- The drain connection at the lowest point of a 10 litre spray tank.
- Tank: HDPE, 3 mm wall, with a 25 mm hole in a flat floor some 98 mm across. The tank must empty fully.
- A strainer bowl screws on from below by hand. Taking its mouth as datum: M30 x 1.5 female thread from 1.6 to 11 mm inside, and a shoulder at 15 mm.
- The bowl's mouth is 38 mm across and holds an O-ring, 30 x 2, which needs a flat face to seal on.
- A strainer basket with a rim 27 mm across and 1 mm thick lies on the bowl's shoulder and must be held there.
- Flow up to 3 l/min, at 0.03 bar.
- 150 a year, in contact with crop chemicals.

At 150 a year a mould doesn't pay, so the neck is turned from HDPE tube. The tank's own plastic lets it be spin-welded, with no gasket to leak.

A flange 42 mm across and 3 mm thick does two jobs: its inner face welds to the tank, and its outer face seals the bowl's O-ring with 2 mm to spare round the mouth. A 24.8 mm pilot centres it in the tank's hole. The pilot is 2 mm long in a 3 mm wall, so it makes no dam on the floor.

Below the flange the neck is 14 mm long. It ends 1 mm short of the bowl's shoulder, just the thickness of the basket's rim, and holds the rim there.

The M30 thread follows a 3 mm relief and meets the bowl's over about 8 mm. The 22 mm bore leaves 2.9 mm of wall under the thread.

CAD program (build123d, mm):

```python
"""Outlet neck. z = 0 is the flange's face on the tank, and z runs down, out of the tank; the bowl's mouth lies at z = 3."""

from build123d import *

OUTLET_BORE, OUTLET_THREAD, OUTLET_PITCH, OUTLET_FLANGE, OUTLET_H = 22, 30, 1.5, 3, 17
BOWL_R = 19


def revolved(profile, at=Location(), mode=Mode.ADD):
    """Adds or cuts the solid that a (radius, height) profile sweeps about the z axis of at."""
    with Locations(at):
        add(Solid.revolve(Face(Wire.make_polygon([(r, 0, z) for r, z in profile])), 360, Axis.Z), mode=mode)


SUMP_HOLE = OUTLET_BORE + 3


def neck_profile(bore, hole, thread, pitch, flange_r, height):
    """A spin-welded neck: pilot, flange, thread relief and thread, from the inner end outward."""
    r, root = thread / 2, thread / 2 - 0.75 * pitch
    return [(bore / 2, -2), (hole / 2 - 0.1, -2), (hole / 2 - 0.1, 0), (flange_r, 0), (flange_r, OUTLET_FLANGE), (root, OUTLET_FLANGE), (root, OUTLET_FLANGE + 2 * pitch), (r, OUTLET_FLANGE + 2 * pitch),
            (r, height - 0.75 * pitch), (root, height), (bore / 2, height)]


OUTLET_PROFILE = neck_profile(OUTLET_BORE, SUMP_HOLE, OUTLET_THREAD, OUTLET_PITCH, BOWL_R + 2, OUTLET_H)
profile = OUTLET_PROFILE

with BuildPart() as part:
    revolved(profile)

result = part.part
```
